In the nose of a spraying drone, a pump stands in a walled well. The tray closes that well from above and carries the electronics. Datum: the well's centreline (x = 0), with y = 0 at 43.5 mm in front of its rear wall and +y to the rear.

- Well walls at x = ±78, y = -49 and y = 43.5, level on top but for four hose notches. A leaking hose joint mustn't spray the electronics.
- Four posts for 3.5 mm screws: (±46, -49) and (±46, 43.5).
- Flight controller, 72 x 46, at (0, 26). Two modules, 36 x 52, at (±72, 14). All are taped down.
- Antenna mast, 28 across, at (0, -16), with M3 screws from below at x = ±9. It carries a compass, so nothing magnetic.
- About 220 g on top; rotor vibration.
- Cover posts, 16 across, stand at (±127, -29).
- 2,000 a year.

With a compass overhead, steel is out. Flat 5052 aluminium, 2 mm thick, is non-magnetic, resists corrosion and is stiff enough for 220 g on four screws. It needs no bends, so a laser cuts outline and holes straight from the sheet, and no tool is needed for 2,000 a year.

The well alone would need about 156 x 93 mm. I make the tray 196 x 120, which overlaps the walls by 11 to 20 mm, so spray from below can't easily get round the edge. That width also carries the two side modules fully, and still leaves 21 mm to the cover's posts.

The rear screws lie in the 18 mm gaps between controller and modules, so a driver reaches them with everything taped on. All six holes are 3.9 mm, including the two for the mast. The corners are rounded to 14 mm.

CAD program (build123d, mm):

```python
"""Avionics tray."""

from build123d import *

BULKHEAD_Y = -155.5
WET_Y = -248
TRAY_Z, TRAY_T, TRAY_SIZE, TRAY_Y = 662, 2, (196, 120), -199
TRAY_POSTS = [(x, y, TRAY_Z) for x in (-46, 46) for y in (BULKHEAD_Y, WET_Y)]
MAST_Y = -16
MAST_SCREWS = [(x, 0) for x in (-9, 9)]
SCREW_CLEAR = 3.9
TRAY_HOLES, TRAY_CORNER = [*[(x, y - TRAY_Y) for x, y, _ in TRAY_POSTS], *[(x, y + MAST_Y) for x, y in MAST_SCREWS]], 14
size = TRAY_SIZE
corner = TRAY_CORNER
thickness = TRAY_T
holes = TRAY_HOLES
d = SCREW_CLEAR

with BuildPart() as sheet:
    with BuildSketch():
        RectangleRounded(*size, corner)
        with Locations(holes):
            Circle(d / 2, mode=Mode.SUBTRACT)
    extrude(amount=thickness)

result = sheet.part
```
